The moving carriage of a small belt-driven actuator is built on this plate, which carries a 2 kg payload on M5 screws on a 10 mm grid. From the plate's centre, two fixed wheel bolts, M5, stand at 32 mm to each side along the rail and 20.25 mm across it. Opposite them, at the same distances, two adjusters enter from below with collars 7.12 mm across and 2.5 mm long. The same plate should also suit rails 40 and 60 mm wide, whose wheels stand 10 and 20 mm further out on each side. A 6 mm belt pulls at both ends on the centreline, with up to 80 N, and its ends must be anchored without clamps. The rail's top is 2.5 mm below. At the ends of travel the brackets come within 78 mm of the centre at the plate's height. Output is 500 a year, in dry workshops.

This is a flat part full of holes, so I laser cut it from 3 mm 6061-T6 and black anodise it. The thickness takes the 2.5 mm collars with 0.5 mm to spare, so a bolt's head clamps the plate and not the collar.

Nine holes of 7.2 mm on one side and nine of 5.1 mm on the other cover the three rail widths. These are cut small and reamed in a jig, because they place the wheels. The 35 mounting holes stay as cut at 5.3 mm.

For the belt there are slots 9.5 x 3 mm, 40 mm from the centre: an end goes down through one and folds back on itself. The strip outside the slot is 3.5 mm wide. As a simple beam under 80 N it sees 190 / 6.1 = 31 MPa. At 90 mm long the plate leaves 33 mm at each end for the folded belt. It is 100 mm wide, which holds the outermost wheel rows at 40.25 mm.

The part in FreeCAD (millimetres):

```python
"""Gantry plate."""

import FreeCAD as App
import Part
from FreeCAD import Vector

GRID = 20
RAIL_W = GRID
MOUTH = 9.16
WHEEL_D = 23.89
WHEEL_CROWN = 5.89
WHEEL_X = 32
PRELOAD = 0.06  # how far the eccentrics press each tyre into its groove
WHEEL_Y = RAIL_W / 2 + (WHEEL_D + WHEEL_CROWN - MOUTH) / 2 - PRELOAD  # the flanks lie on the groove's bevels
PLATE_L, PLATE_W, PLATE_T, PLATE_CORNER = 90, 100, 3, 3
PLATE_HOLE = 5.3  # as cut; passes M5
BOLT_HOLE, ECCENTRIC_HOLE = 5.1, 7.2  # reamed
HOLE_PITCH = GRID / 2  # both ways: the mounting holes mate with V-slot standard plates, brackets and rail ends
WHEEL_ROWS = [WHEEL_Y + k * HOLE_PITCH for k in range(3)]  # for rails 20, 40 and 60 wide
LONG_SLOT_L = 25
BELT_SLOT_X, BELT_SLOT_L, BELT_SLOT_W = 40, 9.5, 3
BELT_SLOT_Y = (-WHEEL_Y, 0, WHEEL_Y + HOLE_PITCH / 2)
ECCENTRIC_HOLES = [(x, y) for y in WHEEL_ROWS for x in (-WHEEL_X, 0, WHEEL_X)]
AXLE_HOLES = [(x, -y) for x, y in ECCENTRIC_HOLES]
MOUNTING_ROWS = {0: (0, 1, 2), 1: (0, 2), 1.5: (1.5,), 2: (1, 2), 3: (1, 2), 4: (2,)}  # a quarter of the plate: each row's columns, in pitches
MOUNTING_HOLES = sorted({(i * column * HOLE_PITCH, j * row * HOLE_PITCH)
                         for row, columns in MOUNTING_ROWS.items() for column in columns for i in (-1, 1) for j in (-1, 1)})


def slot(x, y, length, width):
    """A slot along y, centred on (x, y), through the plate."""
    r = width / 2
    h = length / 2 - r
    a, b = Vector(x + r, y - h, 0), Vector(x + r, y + h, 0)
    c, d = Vector(x - r, y + h, 0), Vector(x - r, y - h, 0)
    wire = Part.Wire([
        Part.LineSegment(a, b).toShape(),
        Part.Arc(b, Vector(x, y + h + r, 0), c).toShape(),
        Part.LineSegment(c, d).toShape(),
        Part.Arc(d, Vector(x, y - h - r, 0), a).toShape(),
    ])
    return Part.Face(wire).extrude(Vector(0, 0, PLATE_T))


def holes(points, diameter):
    """Round holes through the plate."""
    return [Part.makeCylinder(diameter / 2, PLATE_T, Vector(x, y, 0)) for x, y in points]


plate = Part.makeBox(PLATE_L, PLATE_W, PLATE_T, Vector(-PLATE_L / 2, -PLATE_W / 2, 0))
corners = [e for e in plate.Edges if e.BoundBox.ZLength > PLATE_T / 2]
plate = plate.makeFillet(PLATE_CORNER, corners)

cuts = [slot(x, 0, LONG_SLOT_L, PLATE_HOLE) for x in (-WHEEL_X, WHEEL_X)]
cuts += [slot(side * BELT_SLOT_X, y, BELT_SLOT_L, BELT_SLOT_W) for side in (-1, 1) for y in BELT_SLOT_Y]
cuts += holes(ECCENTRIC_HOLES, ECCENTRIC_HOLE)
cuts += holes(AXLE_HOLES, BOLT_HOLE)
cuts += holes(MOUNTING_HOLES, PLATE_HOLE)

result = plate.cut(cuts)
Part.show(result)
```
